This fixed body of a washing-machine drain pump joins a coin trap to the pumping space behind it, in suds at 90 °C and 0.2 bar; 500,000 are needed a year. Measured back along the main axis from the front face of its flange, 3.5 mm behind the threaded mouth, a screwed cap (58.1 mm thread crest, 4 mm pitch) stops at 13 mm with a 47 × 2.5 mm O-ring at 17 mm, the trap's insert, which tapers from 48.4 to 47.8 mm across, ends at 57.2 mm and its 23.8 mm tube passes a wall that ends at 60 mm, a 38 mm impeller turns from 62.5 to 78.1 mm, and the motor meets the back at 85.5 mm with a 56 mm spigot, a 2.5 mm O-ring and three 4 mm screws at 35.5 mm radius. A 35 mm tub hose joins level at 46.5 mm, a 23 mm drain hose 135° round from it, rising, at 69.5 mm, and a 6 mm bore emergency hose low down at 27 mm, while four 4 mm cabinet screws hold the front on 34.5 × 77 mm.

Hot suds and a large yearly number point to one injection moulding in PP. Pressure hardly loads it: 0.02 × 24.2 / 2.2 gives 0.2 MPa in the 2.2 mm chamber wall.

The seals set the exact bores. The cap's 51.2 mm bore leaves 2.1 mm for a 2.5 mm cord, a 16% squeeze, and the motor's 60 mm seat leaves 2.0 mm, or 20%.

The impeller runs in a 53 mm chamber, drawn out to a flat where the outlet leaves. The outlet's bore widens from 17.2 to 18 mm towards its tip, so its core pulls outwards. The thread's core is unscrewed after moulding.

The flange is about 11 mm deep, which gives the cabinet screws 8.8 mm deep holes. Pockets between 1.5 mm ribs keep it from being a thick lump that would sink. Low barbs help to hold the two large hoses, but at 35 and 23 mm across they don't stretch them, so each hose needs a clip. Nine motor bosses let the motor be turned 30° either way.

The part in build123d (millimetres):

```python
"""Housing. z runs back from the flange's front face, the level inlet points to +y, and -x is up."""

from math import acos, atan2, degrees, hypot, radians, tan
from build123d import *

WALL = 2.2
DRAFT = 0.6
SLOPE = tan(radians(DRAFT))
FLANGE_R, FLANGE_T, FLAT_X, BRIDGE_Y = 36.8, 11, 34.6, 39.3
HOLES, HOLE_D, EAR_R = (34.5, 77), 3.2, 4.8
EAR = [(9.5, BRIDGE_Y), (21.4, 46.6), (23, 27)]
RIB_T, RIB_ANGLES = 1.5, (23, 45, 54, 68, 90, 112, 126, 135, 157)
RING_R, RING_H, MOUTH_R = 31.3, 3.5, 29.4
LUG_X, LUG_W, LUG_T = 44, 6.4, 2.6
CHAMBER_R, CHAMBER_END = 26.4, 57.5
BORE_R = CHAMBER_R - WALL
SHOULDER, SEAL_R, SEAL_END = 13, 25.6, 21
BEAD_R, BEAD_Z, BEAD_ANGLES = 1.5, 44, (-85, -125)
EYE_X, EYE_Z, EYE_W = 30, (31, 44), 5
THROAT_R, AIR_D = 12.1, 2  # hole for the insert's tube, and air vent, in the wall between the chambers
INLET_D, INLET_Z, INLET_L, STOP_X, STOP_L = 35, 46.5, 73.5, 22.5, 37  # for the 35 mm tub hose
OUTLET_D, OUTLET_Z, OUTLET_L, OUTLET_ANGLE = 23, 69.5, 64.5, 225  # for the 23 mm drain hose
NIPPLE_D, NIPPLE_BORE, NIPPLE_X, NIPPLE_Z, NIPPLE_Y = 7.2, 3.8, 21, 27, (21.5, 33.5)
BARB, BARB_PITCH, BARBS, TIP = 0.2, 3.3, 4, 4.2
VOLUTE_R, VOLUTE_PAD, PAD_W = 29, 32, 11
PUMP_R, PUMP_PAD, PUMP_Z = 26.5, 27, 60
DISC_R, DISC_Z, JOINT = 38.5, 75.5, 85.5
SEAT_R, SEAT_DEPTH = 30, 5.2
SCREW_R = 35.5
BOSS_R = 4.3
SCREW_ANGLES = (270, 30, 150)
BOSSES = [Rot(0, 0, a + step) * Pos(SCREW_R, 0) for a in SCREW_ANGLES for step in (-30, 0, 30)]  # three ways to set the motor
PILOT_D = 2.9
PILOT_L = 9
PITCH, FLANK, THREAD_Z, THREAD_START = 4, 15, -1.5, -1.2  # trapezoidal thread
MINOR_R = 27.5
MAJOR_R = 29.3
GROOVE_W = 1.7
VENT_R = 17
UP = (Align.CENTER, Align.CENTER, Align.MIN)
OUTLET = Rot(0, 0, OUTLET_ANGLE) * Pos(0, 0, OUTLET_Z) * Rot(0, 90, 0)


def section(*points):
    """A closed outline of (radius, z) points, to revolve about z."""
    return Plane.XZ * Face(Wire.make_polygon(points))


def turned(*points):
    """The solid that such an outline gives."""
    return Solid.revolve(section(*points), 360, Axis.Z)


def teardrop(r, pad):
    """A circle drawn out along its tangents to a flat that faces the outlet."""
    touch = Vector(r, 0).rotate(Axis.Z, degrees(atan2(PAD_W, pad) + acos(r / hypot(pad, PAD_W))))
    with BuildSketch() as plan:
        with BuildLine():
            Polyline(touch, (pad, PAD_W), (pad, -PAD_W), (touch.X, -touch.Y))
            ThreePointArc(touch, (-r, 0), (touch.X, -touch.Y))
        make_face()
    return plan.sketch.rotate(Axis.Z, OUTLET_ANGLE)


def barbs(d, root, tip):
    """The outside of a hose spigot, from its root to its tip."""
    first = tip - TIP - (BARBS - 1) * BARB_PITCH
    teeth = [(r, first + k * BARB_PITCH) for k in range(BARBS) for r in (d / 2 - BARB, d / 2)]
    return [(d / 2 - BARB + (first - root) * SLOPE, root), *teeth, (d / 2 - 0.9, tip - 0.4), (d / 2 - 1.3, tip)]


def pilot(d, depth, lead):
    """A cored hole for a thread-forming screw, with its lead-in."""
    return turned((0, 0), (d / 2 + lead, 0), (d / 2 + 0.04, lead), (d / 2 - 0.04, depth), (0, depth))


def thread(root, tip, width, z, turns):
    """A right-hand trapezoidal helix that is `width` wide at its tip and starts on +x at z."""
    foot = width / 2 + (tip - root) * tan(radians(FLANK))
    ridge = section((root, z - foot), (root, z + foot), (tip, z + width / 2), (tip, z - width / 2))
    return Solid.sweep(ridge, Wire([Edge.make_helix(PITCH, PITCH * turns, tip, center=(0, 0, z))]), is_frenet=True)


def flange_outline():
    with BuildSketch() as outline:
        Circle(FLANGE_R)
        Polygon((-50, -50), (FLAT_X - 0.6, -50), (FLAT_X + 0.2, 0), (FLAT_X - 0.6, 50), (-50, 50), align=None, mode=Mode.INTERSECT)
        half = [(-x, y) for x, y in EAR] + [(-x, -y) for x, y in EAR[::-1]]
        Polygon(*half, *[(-x, y) for x, y in half[::-1]], align=None)
        fillet([v for v in outline.vertices() if abs(v.Y) > BRIDGE_Y + 1], EAR_R)
        fillet([v for v in outline.vertices() if abs(v.X) < FLAT_X - 5 and abs(v.Y) > 20 and (abs(v.X) < 10 or abs(v.Y) < 30)], 2)
    return outline.sketch


FILTER_BORE = section((0, -RING_H), (MOUTH_R, -RING_H), (MOUTH_R, THREAD_START), (MINOR_R, THREAD_START), (MINOR_R - 0.16, SHOULDER), (SEAL_R + 0.5, SHOULDER),
                      (SEAL_R + 0.04, SHOULDER + 1.5), (SEAL_R - 0.04, SEAL_END), (BORE_R + 0.4, SEAL_END + 2), (BORE_R, CHAMBER_END), (THROAT_R + 0.5, CHAMBER_END),
                      (THROAT_R, CHAMBER_END + 0.5), (THROAT_R, PUMP_Z + 1), (0, PUMP_Z + 1))
OUTLET_BORE = section((0, PUMP_PAD - 1), (OUTLET_D / 2 - 2.9, PUMP_PAD - 1), (OUTLET_D / 2 - 2.5, OUTLET_L), (0, OUTLET_L))

outline = flange_outline()
with BuildSketch() as pockets:
    add(offset(outline, -1.9, mode=Mode.PRIVATE))
    Circle(RING_R, mode=Mode.SUBTRACT)
    with GridLocations(*HOLES, 2, 2):
        Circle(EAR_R + 0.2, mode=Mode.SUBTRACT)
    for angle in RIB_ANGLES:
        Rectangle(2 * BRIDGE_Y, RIB_T, rotation=angle, mode=Mode.SUBTRACT)
    offset(amount=-0.45)
    offset(amount=0.45)
with BuildPart() as volute:
    with BuildSketch(Plane.XY.offset(CHAMBER_END)) as plan:
        add(teardrop(VOLUTE_R, VOLUTE_PAD))
        fillet([v for v in plan.vertices() if hypot(v.X, v.Y) > VOLUTE_PAD], 4)
    extrude(amount=DISC_Z + 2 - CHAMBER_END, taper=-3)
    fillet(volute.faces().sort_by(Axis.Z)[0].edges(), 2)
    with BuildSketch(Plane.XZ) as disc:
        Polygon((0, DISC_Z - 1), (VOLUTE_R - 1, DISC_Z - 0.65), (DISC_R, DISC_Z), (DISC_R, JOINT), (0, JOINT), align=None)
        fillet(disc.vertices().sort_by_distance((DISC_R, DISC_Z, 0))[0], 1.2)
    revolve()
    fillet([e for e in volute.edges() if DISC_Z - 1 < (e @ 0.5).Z < DISC_Z and hypot((e @ 0.5).X, (e @ 0.5).Y) < DISC_R - 2], 2)
    # Slanted outlet, blended in at its root
    with Locations(OUTLET):
        add(turned((0, PUMP_PAD), *barbs(OUTLET_D, PUMP_PAD, OUTLET_L), (0, OUTLET_L)))
    fillet(volute.edges(Select.NEW), 1.2)
with BuildPart() as inlet_bore:
    with Locations(Pos(0, 0, INLET_Z) * Rot(-90, 0, 0)):
        Cone(INLET_D / 2 - 2.4 - INLET_L * SLOPE, INLET_D / 2 - 2.4, INLET_L, align=UP)
    add(volute.part, mode=Mode.SUBTRACT)
with BuildPart() as housing:
    # Front flange, cored out between its ribs, with the locating lug
    extrude(outline, FLANGE_T + 1, dir=(0, 0, 1))
    revolve(section((0, 0), (50, 0), (50, FLANGE_T - 1), (RING_R, FLANGE_T + 0.4), (0, FLANGE_T + 0.4)), mode=Mode.INTERSECT)
    with BuildSketch():
        with Locations((-LUG_X + 5, 0)):
            RectangleRounded(10, LUG_W, 1)
    extrude(amount=LUG_T)
    fillet(housing.faces().sort_by(Axis.Z)[0].outer_wire().edges(), 0.6)
    # Threaded ring, filter chamber and its raised beads
    revolve(section((0, -RING_H), (RING_R - 0.5, -RING_H), (RING_R - 0.1, 0.4 - RING_H), (RING_R, 0), (RING_R, SHOULDER + 1.6), (SEAL_R + WALL, SHOULDER + 2.4),
                    (SEAL_R + WALL, SEAL_END), (CHAMBER_R + 0.4, SEAL_END + 3), (CHAMBER_R, CHAMBER_END - 1), (CHAMBER_R + 0.5, CHAMBER_END + 0.5), (0, CHAMBER_END + 0.5)))
    add(volute.part)
    with BuildSketch(Plane.XZ.rotated((0, 0, BEAD_ANGLES[1]))):
        with Locations((CHAMBER_R - 0.3, BEAD_Z)):
            Circle(BEAD_R - 0.1)
    revolve(revolution_arc=BEAD_ANGLES[0] - BEAD_ANGLES[1])
    for angle, end in zip(BEAD_ANGLES, (CHAMBER_END + 3, BEAD_Z + BEAD_R + 0.6)):
        with Locations(Rot(0, 0, angle) * Pos(CHAMBER_R - 0.2, 0)):
            add(turned((0, SEAL_END - 1), (BEAD_R + 0.1, SEAL_END - 1), (BEAD_R + 0.1, end - 1.2), (BEAD_R - 0.5, end - 0.3), (0, end)))
    # Eye for a cable tie
    with BuildSketch(Plane.XZ):
        Polygon((-BORE_R, EYE_Z[0] - 3), (-BORE_R, EYE_Z[1]), (-EYE_X, EYE_Z[1]), (-EYE_X, EYE_Z[0] + 4), align=None)
        with Locations((-CHAMBER_R - 1.2, EYE_Z[1] - 5)):
            Rectangle(1.7, 6.5, mode=Mode.SUBTRACT)
    extrude(amount=EYE_W / 2, both=True)
    # Screw bosses, which fade into the rim of the motor flange
    with Locations(*BOSSES):
        add(turned((0, DISC_Z + 1), (BOSS_R - 1.8, DISC_Z + 1), (BOSS_R - 0.8, DISC_Z + 3.5), (BOSS_R + 0.15, JOINT - 2.4), (BOSS_R + 0.2, JOINT), (0, JOINT)))
    # Inlet with its hose stops, and the drain nipple, barbed on its outer side
    with Locations(Pos(0, 0, INLET_Z) * Rot(-90, 0, 0)):
        add(turned((0, 10), *barbs(INLET_D, 10, INLET_L), (0, INLET_L)))
    with BuildSketch(Plane.XZ.offset(-10)):
        with Locations((0, INLET_Z)):
            Rectangle(2 * STOP_X + 0.5, 2.6)
    extrude(amount=STOP_L - 10, dir=(0, 1, 0), taper=DRAFT)
    with Locations(Pos(NIPPLE_X, 0, NIPPLE_Z) * Rot(-90, 0, 0)):
        r, (foot, tip) = NIPPLE_D / 2, NIPPLE_Y
        add(turned((0, 6), (r + 1.1, 6), (r + 0.9, foot - 0.8), (r + 0.05, foot), (r - 0.07, tip - 1), (r - 0.5, tip), (0, tip)))
        add(Solid.revolve(section((r - 1, tip - 3), (r + 0.3, tip - 3), (r - 0.3, tip - 0.8), (r - 1, tip - 0.8)), 150, Axis.Z), rotation=(0, 0, -75))
        Cone(NIPPLE_BORE / 2, NIPPLE_BORE / 2 + tip * SLOPE, tip, align=UP, mode=Mode.SUBTRACT)
    # Waterways and seal seats
    add(inlet_bore.part, mode=Mode.SUBTRACT)
    revolve(FILTER_BORE, mode=Mode.SUBTRACT)
    extrude(Pos(0, 0, PUMP_Z) * teardrop(PUMP_R, PUMP_PAD), JOINT - PUMP_Z, dir=(0, 0, 1), taper=-DRAFT, mode=Mode.SUBTRACT)
    revolve(section((0, JOINT - SEAT_DEPTH), (SEAT_R - 0.02, JOINT - SEAT_DEPTH), (SEAT_R + 0.03, JOINT - 1.7), (SEAT_R + 0.6, JOINT), (0, JOINT)), mode=Mode.SUBTRACT)
    with Locations(OUTLET):
        add(Solid.revolve(OUTLET_BORE, 360, Axis.Z), mode=Mode.SUBTRACT)
    with Locations(Rot(0, 0, OUTLET_ANGLE) * Pos(VENT_R, 0, PUMP_Z)):
        Hole(AIR_D / 2, PUMP_Z - CHAMBER_END + 1)
    # Pockets and screw holes
    extrude(pockets.sketch, FLANGE_T - WALL, dir=(0, 0, 1), taper=DRAFT, mode=Mode.SUBTRACT)
    with GridLocations(*HOLES, 2, 2):
        add(pilot(HOLE_D, FLANGE_T - WALL, 0.8), mode=Mode.SUBTRACT)
    with Locations(*BOSSES), Locations(Pos(0, 0, JOINT) * Rot(180, 0, 0)):
        add(pilot(PILOT_D, PILOT_L, 0.3), mode=Mode.SUBTRACT)
    with BuildSketch(Plane.XY.offset(JOINT)) as reliefs:
        Circle(DISC_R - 2)
        Circle(SEAT_R + 2, mode=Mode.SUBTRACT)
        with Locations(*BOSSES):
            Circle(BOSS_R - 0.4, mode=Mode.SUBTRACT)
        for angle in SCREW_ANGLES:
            Rectangle(2 * DISC_R, RIB_T, rotation=angle, mode=Mode.SUBTRACT)
    for relief in reliefs.sketch.faces():
        under_outlet = (relief.center() - (OUTLET * Pos(0, 0, SCREW_R)).position).length < 18
        extrude(relief, 4.5 if under_outlet else JOINT - DISC_Z - WALL, dir=(0, 0, -1), taper=1, mode=Mode.SUBTRACT)
    # Thread for the cap; its thin first ridge is cut back to a blunt start
    add(thread(MINOR_R - 0.5, MAJOR_R, GROOVE_W, THREAD_Z - PITCH, 3.5), mode=Mode.SUBTRACT)
    add(thread(MINOR_R - 0.6, MAJOR_R + 0.05, PITCH - GROOVE_W + 0.4, THREAD_Z - PITCH / 2, 0.75), mode=Mode.SUBTRACT)

result = housing.part
```
